Inside a laboratory detector, a control board of 190 x 148 mm and under 0.5 kg has to stand upright along the right side wall, and this part, 600 a year, holds it there. Taking the lower rear corner of the board's back face as datum, the board has M3 screw holes 22, 104 and 185 mm forward, each at heights of 5, 74 and 143 mm; the case floor lies 26.5 mm below the datum, with screw holes for M4 from underneath, straight below the back face, 21, 96 and 171 mm forward. The pressed-in nut of a case foot, 8.7 mm across and 2 mm high, stands on that floor 63 mm forward of the datum and 11 mm from the back face, on the side away from the wall. The board's sockets reach through the case's rear wall, so board and part are set down together 12 mm too far forward and slid back along the floor. Solder joints need 5 mm of air behind the board, and the tips of the case screws come to 12.8 mm behind it.

Nine points in one plane and three on the floor make a plain angle. I laser-cut it from 1.5 mm aluminium and give it a single bend, which needs no tool of its own.

The upright's outer face lies 10 mm behind the board. That leaves 8.5 mm of air for the solder joints and 2.8 mm to the case screws. It is 184 mm long and 176.5 mm high, enough to leave at least 4.9 mm of metal round all nine board holes.

Nine 4.2 mm holes take press-in standoffs, so the board is screwed on from the open side. The foot is 17 mm wide and turns in under the board, since there is no room toward the wall. Its three 5.4 mm holes take self-clinching M4 nuts, because nobody can hold a loose nut there. They lie 8.5 mm from the upright, clear of the bend. They are 7 mm from the foot's free edge, where such nuts need 6.9 mm; a 16 mm foot would leave only 6 mm, so the edge would bulge and the nuts hold less. But a straight edge at 17 mm would run 0.35 mm into the case foot's nut, so it has a notch 1 mm deep, from 45 to 69 mm forward of the datum. That is 24 mm long, to pass the case foot's nut with 0.65 mm to spare, both where the foot is set down and all along the 12 mm slide.

The model, in FreeCAD:

```python
"""Board carrier, in the case's coordinates.

The datum, the lower rear corner of the board's back face, is at (264, 441, 48).
Forward is -Y, up is +Z, and the side wall lies toward +X.
"""

import math

import FreeCAD as App
import Part
from FreeCAD import Vector

UP = Vector(0, 0, 1)
LEFT = Vector(-1, 0, 0)
FRONT = Vector(0, -1, 0)
CLINCH = {4: (5.4, 7.9), 5: (6.4, 8.7)}  # shank and body of the self-clinching nuts
STANDOFF_D = 4.2
T, BEND = 1.5, 1.5  # sheet and its inside radius
FLOOR = 20
DECK = FLOOR + T
CARRIER_X, CARRIER_SCREWS = 274, [(264, 270), (264, 345), (264, 420)]
BOARD_L, BOARD_H, BOARD_Y, BOARD_Z = 190, 148, 441, 48
BOARD_HOLES = [(x, y) for x in (22, 104, 185) for y in (5, 74, 143)]
FOOT_EDGE = 257  # 7 from the clinch nuts' holes, which need 6.9
NOTCH_DEPTH, NOTCH = 1, (45, 69)  # forward of the datum; passes the case foot's nut, also on the slide


def fold(x, y, z, end_x, top_z, length):
    """Bent sheet with its outer corner at x, z, from y towards the front."""
    outer = BEND + T
    cx, cz = x - outer, z + outer

    def point(px, pz):
        return Vector(px, y, pz)

    def bend(radius):
        d = radius * math.sqrt(0.5)
        return point(cx + d, cz - d)

    a, b = point(end_x, z), point(cx, z)
    c, d = point(x, cz), point(x, top_z)
    e, f = point(x - T, top_z), point(x - T, cz)
    g, h = point(cx, z + T), point(end_x, z + T)
    section = Part.Wire([
        Part.makeLine(a, b),
        Part.Arc(b, bend(outer), c).toShape(),
        Part.makeLine(c, d),
        Part.makeLine(d, e),
        Part.makeLine(e, f),
        Part.Arc(f, bend(BEND), g).toShape(),
        Part.makeLine(g, h),
        Part.makeLine(h, a),
    ])
    return Part.Face(section).extrude(FRONT * length)


carrier = fold(CARRIER_X, BOARD_Y - 10, DECK, FOOT_EDGE, BOARD_Z + BOARD_H + 2, BOARD_L - 6)
notch = Part.makeBox(NOTCH_DEPTH, NOTCH[1] - NOTCH[0], T, Vector(FOOT_EDGE, BOARD_Y - NOTCH[1], DECK))
holes = [Part.makeCylinder(CLINCH[4][0] / 2, T, Vector(x, y, DECK), UP) for x, y in CARRIER_SCREWS]
holes += [
    Part.makeCylinder(STANDOFF_D / 2, T, Vector(CARRIER_X, BOARD_Y - x, BOARD_Z + y), LEFT)
    for x, y in BOARD_HOLES
]

result = carrier.cut(holes + [notch])
Part.show(result)
```
